Job: the pivot on which two hardened jaws of a hand crimping tool swing 14.4° against each other. The jaws also shear fine line between their hub faces, so those faces must stay close yet never bind.

Starting from the seat under the head:
- two jaw hubs, each 6.00 mm thick, with 8 mm H7 bores; they need 0.03 mm of end play in total;
- a ground washer, 6.4 mm bore, 17 mm outside, 3 mm thick, which bounds that play;
- an M6 lock nut, 7 mm high, tightened to 4 N m.

A 500 N squeeze loads the hubs in opposite directions with up to 9.9 kN, across the plane where they meet. The tool is greased, and lives in salt water. Yearly need: 20,000.

The end play must not depend on how hard the nut is tightened, so this is a shoulder bolt. Its shoulder is 12.03 mm long against 12.00 mm of hubs. The nut clamps the washer on the shoulder, and the jaws swing freely between washer and head.

The shank is 7.96 mm across. At 9.9 kN it shears at 9900 / 49.8 = 199 MPa, which hardened stainless 420 carries easily. The bolt is cold headed, its thread is rolled, and all but the thread is hardened. Seat, shank, shoulder and spigot are then ground in one plunge, because together they set the play.

A spigot, 6.2 mm across and 1.2 mm long, centres the washer. The M6 thread lies wholly beyond the shoulder, out of both bores. At 24 mm under the head, the bolt passes right through the nut. The head is a 13 mm hexagon with a shallow indent.

The model, in CadQuery:

```python
"""Pivot bolt. A shoulder bolt: the nut clamps the washer on the shoulder with 4 N m, and the hubs swing free between head and washer."""

import math

import cadquery as cq

PIVOT_D = 8
BORE_CHAMFER = 0.3
HUB_T = 6
HUB_PLAY = 0.03  # the cutters' gap, set by the pivot bolt's shoulder
HEX_AF, HEX_CORNERS, HEX_H, INDENT_D, INDENT_DEPTH = 13, 14.4, 4.5, 9.5, 0.4
SHOULDER_D, SHOULDER_L = PIVOT_D - 0.04, 2 * HUB_T + HUB_PLAY
SPIGOT_D, SPIGOT_L = 6.2, 1.2  # centres the washer
BOLT_L, THREAD_D, THREAD_L, BOLT_PITCH = 24, 6, 9.6, 1  # M6

neck, spigot, shank = (THREAD_D - 0.65 * BOLT_PITCH) / 2, SPIGOT_D / 2, SHOULDER_D / 2
shoulder, step, rim, floor = -SHOULDER_L, -SHOULDER_L - SPIGOT_L, INDENT_D / 2, HEX_H - INDENT_DEPTH
thread = THREAD_D / 2


def circle_at(radius, z):
    """A test for the round edge with this radius at this height."""
    return lambda e: abs(e.radius() - radius) < 1e-3 and abs(e.Center().z - z) < 1e-3


blank = (
    cq.Workplane("XZ")
    .polyline([
        (0, -BOLT_L), (thread - 0.7, -BOLT_L), (thread, -BOLT_L + 0.7),
        (thread, -BOLT_L + THREAD_L), (neck, -BOLT_L + THREAD_L),
        (neck, step), (spigot, step), (spigot, shoulder), (shank, shoulder), (shank, 0),
        (HEX_CORNERS / 2, 0), (HEX_CORNERS / 2, HEX_H - 1),
        (rim + 0.5, HEX_H), (rim, HEX_H), (rim - INDENT_DEPTH, floor), (0, floor),
    ])
    .close()
    .revolve(360, (0, 0, 0), (0, 1, 0))
)
blank = blank.edges("%CIRCLE").filter(circle_at(neck, step)).fillet(BORE_CHAMFER)
blank = blank.edges("%CIRCLE").filter(circle_at(shank, 0)).fillet(BORE_CHAMFER)
blank = blank.edges("%CIRCLE").filter(circle_at(rim + 0.5, HEX_H)).fillet(1)

corner = HEX_AF / 2 / math.cos(math.pi / 6)
hexagon = (
    cq.Workplane("XY")
    .polyline([(corner * math.cos(i * math.pi / 3), corner * math.sin(i * math.pi / 3)) for i in range(6)])
    .close()
    .extrude(BOLT_L, both=True)
)

result = blank.intersect(hexagon)
```
